For starting a generator's engine by hand, this part winds up a 4 mm rope and turns a 900 mm pull of at most 200 N into 10 N m at two pawls. It runs on a fixed 16 mm post; measured from the post's shoulder, the pawls, 4.8 mm thick with 6.2 mm bores, lie from 8 to 3.2 mm in front, 19 mm from the axis on opposite sides, while behind it the rope leaves at 12 mm, a flat rewind spring 7 mm wide and 81.6 mm across lies from 20.5 to 27.5 mm, hooked to the post and to this part, and the housing's floor is at 28.8 mm, with its wall 67 mm from the axis. The pawls catch in the engine's starter cup, whose 62 mm bore reaches 2 mm behind the shoulder; a guide plate stands 8.3 mm in front of it. Each pawl has a torsion spring of 0.4 mm wire, 8.2 mm wide inside, which is hooked to this part 6.6 mm from the pivot's axis. Each pawl thrusts on its pivot with 10 N m / (2 × 17 mm) = 294 N; it works outdoors from −15 °C, and 30,000 are made a year.

The torque sets the rope's radius: 10 N m / 200 N = 50 mm. A 900 mm pull is then 2.9 turns. Two turns lie side by side, so they need a floor at 50 − 2 = 48 mm. Straight on the drum's wall, whose radius is 44 mm, they would lie at 46 mm, where 200 N gives only 9.2 N m, 8% too little. Two rings 2 mm wide and 2 mm apart therefore raise the floor to 48 mm; the slides form them, and a solid wall would be 7 mm thick. The hole for the rope's knot is at 53 mm, so that it opens above the rings.

Groove, spring cup, bearing and pawl pivots all fit in one moulding of glass-filled nylon PA6-GF30, which is stiff enough for the pivots and runs on the steel post without a bush. Two slides form the groove, which the mould's halves could not release.

- The groove is 10 mm wide. Each ring carries one turn, and the 2 mm gaps are too narrow for the rope to drop into. The third turn lies on these two and reaches 48 + 4 + 4 = 56 mm at most; the flanges reach 58 mm, so the turns cannot spill over.
- The bore is 16.24 mm at the front, widens slightly toward the back and is 20 mm long. The rope presses it with 200 / (16 × 20) = 0.6 MPa.
- Each pivot is 6 mm thick and cored. At the foot of the 7.7 mm boss under it the thrust bends with 294 N × 5.6 mm / 44.3 mm³ = 37 MPa.
- The spring lies in a cup with a wall of about 3 mm, on six ribs instead of a solid floor, which would sink as it cools. The cup ends 0.3 mm short of the housing.

CAD program (CadQuery, mm):

```python
"""Recoil reel. It turns about X; the post's shoulder is at x = 142, and the front, with the pawls, faces -X."""

import math
import cadquery as cq

GA18 = 1.21
RECOIL_TOP = 172
POST_D = 16
REEL_X = 146
REEL_FACE = 142
REEL_D = 116
ROPE_R = 50
ROPE_X = 154
REWIND_X = (162.5, 169.5)
PAWL_R = 19
PAWL_X = 134
PAWL_T = 4.8
PAWL_PIVOT = 6
PAWL_SPRING = (0.4, 4.3, 990, 5, 2.4)  # wire, coil radius, degrees coiled, legs, hooks


def polar(r, degrees):
    return r * math.cos(math.radians(degrees)), r * math.sin(math.radians(degrees))


def peg(d, a, b, at, draft):
    """A round body along X from a to b, d across at a; at is its (y, z)."""
    length = abs(b - a)
    tip = d / 2 - length * math.tan(math.radians(draft))
    return cq.Workplane(obj=cq.Solid.makeCone(d / 2, tip, length, cq.Vector(a, *at), cq.Vector(b - a, 0, 0)))


def around(body, degrees):
    return body.rotate((0, 0, 0), (1, 0, 0), degrees)


PAWL_SPRING_LEAN = -47
REEL_DRUM, REEL_BACK = ROPE_R - 6, ROPE_X + 8

r, bore, top, web = REEL_D / 2, POST_D / 2 + 0.12, RECOIL_TOP - GA18 - 0.3, REEL_FACE + 3

# the rewind spring lies on six of these
rib = (
    cq.Workplane("YZ", origin=(web, 0, 0))
    .moveTo((10 + REEL_DRUM - 2) / 2, 0)
    .rect(REEL_DRUM - 2 - 10, 2.2)
    .extrude(REEL_BACK - web, taper=0.7)
    .cut(
        cq.Workplane("XY")
        .box(REEL_X + 1 - REEL_FACE, r - 26.5, 4, centered=False)
        .translate((REEL_FACE, 26.5, -2))
    )
)

# two rings carry the rope with its middle at ROPE_R; they taper outward, so that the slides can leave them
rings = [
    (ROPE_X + middle + x, *rest)
    for middle in (-2, 2)
    for x, *rest in ((-1.1, REEL_DRUM), (-1, ROPE_R - 2, 0.3), (1, ROPE_R - 2, 0.3), (1.1, REEL_DRUM))
]

# place along the axis, radius, corner fillet
outline = [
    (REEL_FACE, bore),
    (REEL_FACE, 28, 1),
    (REEL_X, 28.3, 1),
    (REEL_X, r),
    (REEL_X + 2.2, r),
    (REEL_X + 3, REEL_DRUM, 1),
    *rings,
    (REEL_BACK - 3, REEL_DRUM, 1),
    (REEL_BACK - 2.2, r),
    (REEL_BACK, r),
    (REEL_BACK, REEL_DRUM, 0.6),
    (top, REEL_DRUM - 0.2),
    (top, REEL_DRUM - 3),
    (REEL_X + 3, REEL_DRUM - 3.3, 1),
    (REEL_X + 3, 25.5, 1),
    (web, 25.2, 1),
    (web, 11.2, 1),
    (REEL_BACK, 10.9),
    (REEL_BACK, bore + 0.2),
]
profile = cq.Sketch().polygon([p[:2] for p in outline + outline[:1]])
for x, y, *fillet in outline:
    if fillet:
        profile = profile.reset().vertices(cq.NearestToPointSelector((x, y, 0))).fillet(fillet[0])
profile = profile.reset()

part = cq.Workplane("XY").placeSketch(profile).revolve(360, (0, 0, 0), (1, 0, 0))
for k in range(6):
    part = part.union(around(rib, 30 + k * 60))

# pawl pivots on their bosses; screw_hole only cores them and takes no screw, hook_hole takes the pawl spring's hook
_, coil_r, coiled, leg, _ = PAWL_SPRING
hook_angle = coiled + PAWL_SPRING_LEAN - 4.5
coil_end, leg_end = polar(coil_r, hook_angle), polar(leg, hook_angle + 90)
reel_hook = (PAWL_R + coil_end[0] + leg_end[0], coil_end[1] + leg_end[1])

seat = peg(7.7, REEL_FACE, PAWL_X + PAWL_T + 0.15, (PAWL_R, 0), 1)
pivot = peg(PAWL_PIVOT, PAWL_X + PAWL_T + 1, PAWL_X - 0.1, (PAWL_R, 0), 0.6)
screw_hole = peg(2.6, web, PAWL_X + 2, (PAWL_R, 0), 1)
hook_hole = peg(1.5, REEL_FACE, web, reel_hook, 1)
for a in (0, 180):
    part = part.union(around(seat, a)).union(around(pivot, a))
    part = part.cut(around(screw_hole, a)).cut(around(hook_hole, a))

part = part.cut(peg(5, REEL_X, REEL_X + 3.5, (0, ROPE_R + 3), 1))  # the rope's knot

# for the rewind spring's outer hook
slot = (
    cq.Workplane(cq.Plane(origin=(top, 0, 0), xDir=(0, 1, 0), normal=(-1, 0, 0)))
    .moveTo(REEL_DRUM - 1.5, 0)
    .rect(6, 1.8)
    .extrude(top - REWIND_X[0], taper=2)
)
part = part.cut(slot)

result = part
```
